- Two of these lift a 6 m steel beam onto its columns, and off again if the machine moves.
- The beam weighs 1,150 kg. The slings lean up to 45° from the vertical, along the beam.
- Datum: the beam's flat top. The lugs stand upright on it, in line with the beam, 570 mm either side of its middle.
- The eye must take a shackle pin or hook up to 25 mm thick.
- The lugs stay on in service. A drive belt runs 24 mm in front of the lug's mid-plane: keep within 18 mm of that plane, and below 200 mm.
- 24 a year.

Each sling pulls 1,150 x 9.81 / 2 / cos 45° = 8.0 kN, in the plane of the plate. A flat plate standing along the beam takes that edgewise, so one thickness of 12.7 mm is enough and stays well clear of the belt.

The outline is an arc 150 mm wide and 64 mm high. The long foot gives the weld its length and leaves the leaning pull little lever. The eye is a slot of 60 x 30 mm, so a hook can swing to the sling's angle without jamming. The narrowest metal above it is 16 mm, at the slot's upper corners. Two such sections carry 8,000 / (2 x 16.4 x 12.7) = 19 MPa.

S235 welds readily to the beam. The shape is laser cut, slot included, and its edges are broken for the slings' sake.

The model, in CadQuery:

```python
"""Lifting lug, drawn lying flat: y = 0 is the beam's top, y points up from it, and z runs through the plate's thickness."""

import cadquery as cq

T13 = 12.7
EDGE_BREAK = 0.3  # the cut edges are dressed by hand
LUG_W = 150
LUG_H = 64
LUG_EYE = 30

result = (
    cq.Workplane("XY")
    .moveTo(LUG_W / 2, 0)
    .threePointArc((0, LUG_H), (-LUG_W / 2, 0))
    .close()
    .moveTo(0, LUG_EYE)
    .slot2D(2 * LUG_EYE, LUG_EYE)
    .extrude(T13)
    .faces("<Z or >Z")
    .edges()
    .chamfer(EDGE_BREAK)
)
```
